The electronics box of a floating pool robot must pass IP67, and this seal lies between box and cover.

Datum: the box's centre in plan, z up. The box is 220 × 83 mm outside with 12 mm corners. Its rim is 2.5 mm wide and ends at z = 150. Screwed down, the cover's underside lies at z = 152.3. Two walls under the cover form a groove 4.7 mm wide, centred over the rim. Ten screws stand outside the groove; the eight along the long sides are at x = ±30 and ±90.

The cover is fitted from above with the seal already in it, upside down, so the seal must not fall out. It also has to survive reopening for a new battery. Expect heat from the sun. 20,000 a year.

Reopening and heat both call for a rubber that recovers well, so I press the ring in silicone.

The gap is 2.3 mm when closed. A free height of 3 mm gives (3 − 2.3) / 3 = 23% squeeze. The ring is 3.1 mm wide and overhangs the 2.5 mm rim by 0.3 mm on each side, which allows for a cover that sits slightly off.

Rubber needs somewhere to go. The section is about 8.6 mm² and the closed groove 4.7 × 2.3 = 10.8 mm², so it fills about 80%. Edges rounded by 0.9 mm ease the first contact.

A ring that is narrower than its groove would drop out of an inverted cover. Eight pips, 5.1 mm across and 1 mm thick, wedge between the groove's walls at x = ±30 and ±90 and hold it there.

CAD program (FreeCAD, mm):

```python
"""Box seal, uncompressed on the box's rim. The box's centre in plan lies at x = 0, y = 164.5 here, not at the origin; z is as in the brief."""

import math
import FreeCAD as App
import Part
from FreeCAD import Vector

SIDES = (1, -1)  # port, starboard
THIN = 2.5
BOX = (220, 83)
BOX_Y = 164.5
BOX_Z = (81, 150)
SEAL_T = 3
COVER_SCREWS = [(x, BOX_Y + s * 47.5) for s in SIDES for x in (-90, -30, 30, 90)] + [(s * 116, BOX_Y) for s in SIDES]


def box_outline(z, length, grow):
    wide, high = BOX[0] + 2 * grow, BOX[1] + 2 * grow
    solid = Part.makeBox(wide, high, length, Vector(-wide / 2, BOX_Y - high / 2, z))
    corners = [e for e in solid.Edges if e.BoundBox.ZLength > length / 2]
    return solid.makeFillet(12 + grow, corners)


seal = box_outline(BOX_Z[1], SEAL_T, 0.3).cut(box_outline(BOX_Z[1], SEAL_T, -THIN - 0.3))
seal = seal.makeFillet(0.9, [e for e in seal.Edges if e.BoundBox.ZLength < SEAL_T / 2])

pips = []
for x, y in COVER_SCREWS[:-2]:  # pips keep it in the cover's groove
    pip_y = BOX_Y + math.copysign((BOX[1] - THIN) / 2, y - BOX_Y)
    pips.append(Part.makeBox(3, 5.1, 1, Vector(x - 3 / 2, pip_y - 5.1 / 2, BOX_Z[1] + SEAL_T / 2 - 1 / 2)))

result = seal.multiFuse(pips).removeSplitter()
Part.show(result)
```
